Half of a two-blade folding propeller for a crop-spraying drone, turning anticlockwise seen from above. Six per aircraft make 2,400 a year.

- Pivot: a vertical 12 mm bush, 28 mm from the shaft. Washers of 20 mm diameter, and a wave spring pressed to 1 mm under the lower one, leave 15 mm of height for the root. The other blade's pivot is 56 mm away.
- The tip must stay within 390 mm of the shaft, as the next rotor is near.
- The pair must lift 6.8 kg at about 2,750 rpm with 2.4 N m, and 15 kg at 4,200 rpm with 5.5 N m.
- It swings out by its own pull and folds by hand.
- Mates are picked in pairs that balance to 10 g mm.
- It meets rain, chemicals, sunlight and the odd stalk. Users replace it often, so every copy must fly alike.

Every copy must fly alike, and 2,400 a year carry a mould, so the blade is injection moulded in nylon with 30 % glass.

It reaches 353 mm from the pivot, or 381 mm from the shaft. Seen from above, the chord grows to 71 mm at 135 mm from the pivot, then narrows to 13 mm at the tip. Pitch falls from 21 degrees near the root to 10 at the tip, because the outer parts move faster. Thickness falls from 6.2 to 1.5 mm, which keeps mass away from the tip. The trailing edge is 0.9 mm thick, so that it fills and doesn't chip.

The root is a 38 mm disc with a 15 mm high boss round a 12.2 mm bore. The 19.8 mm boss matches the washers. The disc tapers outward and runs into the blade, so the pull has no sharp step to cross in the thick middle of the chord. Near the leading and trailing edges the blade is thinner than the disc, whose rim stands up to 2 mm proud there with a sharp inner corner. That corner needs a 1.5 mm radius before the mould is cut. I estimate 42 MPa at the bore at 4,200 rpm. Nylon softens as it takes up water, so this needs a spin test with damp blades.

The part in CadQuery (millimetres):

```python
"""Blade CCW."""

import math
import cadquery as cq


def cos(a):
    return math.cos(math.radians(a))


def tan(a):
    return math.tan(math.radians(a))


BUSH_L = 19
WASHER_T = 1.5
EYE_D = 38
EYE_BORE = 12.2
EYE_BOSS_D, EYE_WEB, EYE_RIM, EYE_BLEND = 19.8, 5.4, 4.6, 1.5  # a boss on a tapering disc, which runs out into the root
SPRING_GAP = 1
EYE_H = BUSH_L - 2 * WASHER_T - SPRING_GAP
BLADE_LAND = 0.9
BLADE_ROWS = ((3, 17.5, -17.5, 5.6, 0, 0), (20, 19, -19, 6.2, 3, 0), (42, 19, -26, 6.2, 14, 0.3), (66, 22, -35, 6.2, 21, 0.8), (95, 26, -44, 5.8, 19, 1.3),
              (135, 26, -45, 5.2, 16.5, 1.5), (185, 24, -41, 4.4, 14, 1.4), (240, 19, -34, 3.5, 12.5, 1.1), (290, 14, -26, 2.6, 11.5, 0.7), (330, 8, -19, 1.9, 10.5, 0.4),
              (353, -1, -14, 1.5, 10, 0.2))
CHORD_SHARES = [1 - cos(a) for a in range(0, 91, 15)]


def camber_line(hand, s, lead, trail, thick, pitch, camber):
    """The middle of a section, from its leading edge, for a blade that turns anticlockwise (hand 1) or clockwise (-1)."""
    return [cq.Vector(s, hand * y, y * tan(pitch) + 4 * u * (1 - u) * camber) for u in CHORD_SHARES for y in [lead + (trail - lead) * u]]


def aerofoil(hand, row):
    halves = [cq.Vector(0, 0, BLADE_LAND / 2 + 1.3 * math.sqrt(u) * (1 - u) * (row[3] - BLADE_LAND)) for u in CHORD_SHARES]
    upper, lower = [[middle + half * side for middle, half in zip(camber_line(hand, *row), halves)] for side in (1, -1)]
    steps = list(range(len(halves)))
    return cq.Wire.assembleEdges([
        cq.Edge.makeSpline(upper, parameters=steps),
        cq.Edge.makeLine(upper[-1], lower[-1]),
        cq.Edge.makeSpline(lower[::-1], parameters=steps),
        cq.Edge.makeLine(lower[0], upper[0]),
    ])


hand = 1

blade = cq.Workplane(obj=cq.Solid.makeLoft([aerofoil(hand, row) for row in BLADE_ROWS]))

upper = [(EYE_D / 2 - 0.1, EYE_RIM / 2), (EYE_BOSS_D / 2 + 0.2, EYE_WEB / 2), (EYE_BOSS_D / 2, EYE_H / 2), (0, EYE_H / 2)]
eye = (
    cq.Workplane("XZ")
    .polyline([(r, -z) for r, z in upper[::-1]] + [(EYE_D / 2, 0)] + upper)
    .close()
    .revolve(360, (0, 0), (0, 1))
    .edges(cq.selectors.RadiusNthSelector(1))  # the foot of the boss, on both sides
    .fillet(EYE_BLEND)
)
bore = cq.Workplane("XY").circle(EYE_BORE / 2).extrude(EYE_H, both=True)

result = blade.union(eye).cut(bore)
```
